- Needed: 80 a year.
- The rod is the middle of a diagonal brace that keeps an underwater vehicle's frame from racking sideways.
- At each end it joins a plastic eye with an M6 thread, 16 deep. The eyes' mouths face each other on one line, 119.7 apart, and the rod must set that distance.
- Each eye's pivot lies 26 behind its mouth, and is a 5.5 hole on an M5 screw. The two pivots must end up parallel; either face of an eye may lie outward.
- Load: 410 N, pull or push, when the tether jerks from abeam.
- Nothing else comes near the rod.
- It stands in sea water, in sight, and gets knocked by netting and hands.

The rod has to set a length, so it needs a shoulder at each end for the eye's mouth to stop against. An 8 mm bar with M6 ends gives 1 mm all round, and the bar stays as drawn between the shoulders, 119.7 mm apart. Only the ends are turned and threaded, each in one chucking.

Each end is 14 mm long, 12 mm of thread and a 2 mm relief, so it ends before the eye's 16 mm does and the shoulder seats first. Only by luck are the pivots parallel with both eyes screwed home, so one eye is then backed off until they are. That takes half a turn at most, or 0.5 mm of length, which the play of 0.25 mm either way at each pivot just takes up. A relief of 4.6 mm diameter, 2 mm wide, lets the thread run out; it is also the weakest section, with 410/16.6 = 25 MPa. Pushed, the brace is 172 mm between pivots and would buckle at about 4.6 kN.

6061 aluminium is ample for that, and powder coating keeps the salt off the bar between the shoulders. The threads and reliefs must be masked and stay bare: a coat of only 0.06 mm would add 0.24 mm to the thread's pitch diameter and jam it in the eye. The eyes are plastic, so no other metal touches the bare ends. But sea water creeps in past the mouths, most of all where an eye is backed off, and bare aluminium pits in such a gap, so threads and reliefs must be packed with marine grease as the eyes are screwed on.

CAD program (build123d, mm):

```python
"""Brace rod."""

import math
from build123d import *

PLATE, THIN = 15, 12
BOTTOM_Z = 30
DECK_TOP = 207
BOTTOM_TOP = BOTTOM_Z + PLATE
DECK_Z = DECK_TOP - THIN
BRACE_ANGLE = 42.5
BRACE_D = 8
BRACE_THREAD = 14
FOOT_PIN = 17
EYE_L = 26
BRACE_RISE = DECK_Z - BOTTOM_TOP - 2 * FOOT_PIN
BRACE_L = BRACE_RISE / math.sin(math.radians(BRACE_ANGLE)) - 2 * EYE_L


def outline(points, plane=Plane.XZ):
    """A closed sketch through the points; a third number is the radius of the arc that ends there, + if anticlockwise."""
    with BuildSketch(plane) as sketch:
        with BuildLine():
            for a, b in zip(points, [*points[1:], points[0]]):
                RadiusArc(a[:2], b[:2], -b[2]) if len(b) > 2 else Line(a[:2], b[:2])
        make_face()
    return sketch.sketch


def ring(inner, outer, z0, z1):
    """The section of a groove, sleeve or washer between two diameters."""
    return outline([(inner / 2, z0), (outer / 2, z0), (outer / 2, z1), (inner / 2, z1)])


BRACE_END = [(2.3, -BRACE_THREAD), (3, 0.7 - BRACE_THREAD), (3, 0), (BRACE_D / 2, 0)]  # M6
BRACE_RELIEF = (4.6, -2, 0)

with BuildPart() as part:
    revolve(outline([(0, -BRACE_THREAD), *BRACE_END, *[(r, BRACE_L - z) for r, z in BRACE_END[::-1]], (0, BRACE_L + BRACE_THREAD)]), Axis.Z)
    d, z0, z1 = BRACE_RELIEF
    for a, b in ((z0, z1), (BRACE_L - z1, BRACE_L - z0)):
        revolve(ring(d, BRACE_D, a, b), Axis.Z, mode=Mode.SUBTRACT)

result = part.part
```
